- First gear of a drum motor's reduction, on the end of the rotor shaft.
- The shaft's nose is 16.8 mm across, with a smooth blind hole 10.00 mm in diameter and 18 mm deep. Datum: the nose's end face.
- Mating wheel: 44 teeth, module 1, 15° left-hand helix, profile shift −0.3, 12 mm wide, from 2 to 14 mm beyond the datum. Centre distance 28.99 mm, ratio 3.67.
- The rotor goes in after the other gears, so the pinion must pass a 25 mm hole and screw itself into mesh.
- 2.1 N m at 1,385 rpm, about 5 N m if the belt jams; both directions, in oil.
- 3,000 a year.

Ratio and wheel ask for 12 teeth of module 1, right-hand helix. So few teeth would be undercut at the root, where a profile shift of about 0.23 is the least that avoids it. I use 0.3, which also cancels the wheel's −0.3 and keeps the centre distance.

The toothed part is 15 mm long and covers the wheel with 2 mm and 1 mm to spare. At 15.0 mm over the tips it passes the 25 mm hole easily.

Below the teeth is a plain shank, 10.03 mm across and 15 mm long, pressed into the shaft. The 0.03 mm gives roughly 200 MPa of contact pressure, which holds some 50 N m against the 5 of a jam, so no key is required. The shank is thinner than the 10.5 mm root circle, so the hob runs out freely.

The blank is turned from 16MnCr5, hobbed and case-hardened, for hard flanks on a tough core; then the shank is ground.

The part in build123d (millimetres):

```python
"""Rotor pinion."""

from math import acos, atan, cos, degrees, pi, radians, sin, tan
from build123d import *

SHANK_FIT = 0.03
SHANK_D = 10
SHANK_L = 15
ROTOR_PINION = (12, 1, 15, 0.3, 15)
PRESSURE_ANGLE = 20
BACKLASH = 0.08


def polar(r, angle):
    return r * cos(radians(angle)), r * sin(radians(angle))


def pitch_d(gear):
    return gear[0] * gear[1] / cos(radians(gear[2]))


def twist(gear, length):
    return degrees(2 * length * tan(radians(gear[2])) / pitch_d(gear))


def revolved(outline):
    """A round body from its half section: corners are (diameter, z), or (diameter, z, chamfer or fillet, size)."""
    with BuildPart() as body:
        with BuildSketch(Plane.XZ) as section:
            with BuildLine():
                Polyline([(d / 2, z) for d, z, *_ in outline], close=True)
            make_face()
            for d, z, *corner in outline:
                if corner:
                    corner[0](section.vertices().sort_by_distance((d / 2, z))[0], corner[1])
        revolve(axis=Axis.Z)
    return body.part


def flank(gear, addendum, dedendum, thinned):
    """One flank of an involute tooth from root to tip, as (radius, degrees from the tooth's middle)."""
    count, module, helix, shift, _ = gear
    r, angle = pitch_d(gear) / 2, atan(tan(radians(PRESSURE_ANGLE)) / cos(radians(helix)))
    base, root, tip = r * cos(angle), r + module * (shift - dedendum), r + module * (shift + addendum)
    half = (pi / 2 + 2 * shift * tan(radians(PRESSURE_ANGLE))) / count - thinned / (2 * r) + tan(angle) - angle
    radii = [root + (tip - root) * step / 6 for step in range(7)]
    rolls = [acos(min(1, base / radius)) for radius in radii]
    return [(radius, degrees(half - tan(roll) + roll)) for radius, roll in zip(radii, rolls)]


def teeth(gear, side=None):
    count, width = gear[0], gear[4]
    side = side or flank(gear, 1, 1.25, BACKLASH)
    with BuildSketch() as section:
        with BuildLine():
            for middle in [360 * n / count for n in range(count)]:
                rising = Spline([polar(r, middle - a) for r, a in side])
                falling = Spline([polar(r, middle + a) for r, a in reversed(side)])
                RadiusArc(rising @ 1, falling @ 0, -side[-1][0])
                RadiusArc(falling @ 1, polar(side[0][0], middle + 360 / count - side[0][1]), -side[0][0])
        make_face()
    if gear[2]:
        return Solid.extrude_linear_with_rotation(section.face(), (0, 0, 0), (0, 0, width), twist(gear, width))
    return Solid.extrude(section.face(), (0, 0, width))


SHANK = [(SHANK_D + SHANK_FIT, -SHANK_L, chamfer, 0.8), (SHANK_D + SHANK_FIT, 0)]

with BuildPart() as pinion:
    add(teeth(ROTOR_PINION))
    add(revolved([(0, -SHANK_L), *SHANK, (0, 0)]))

result = pinion.part
```
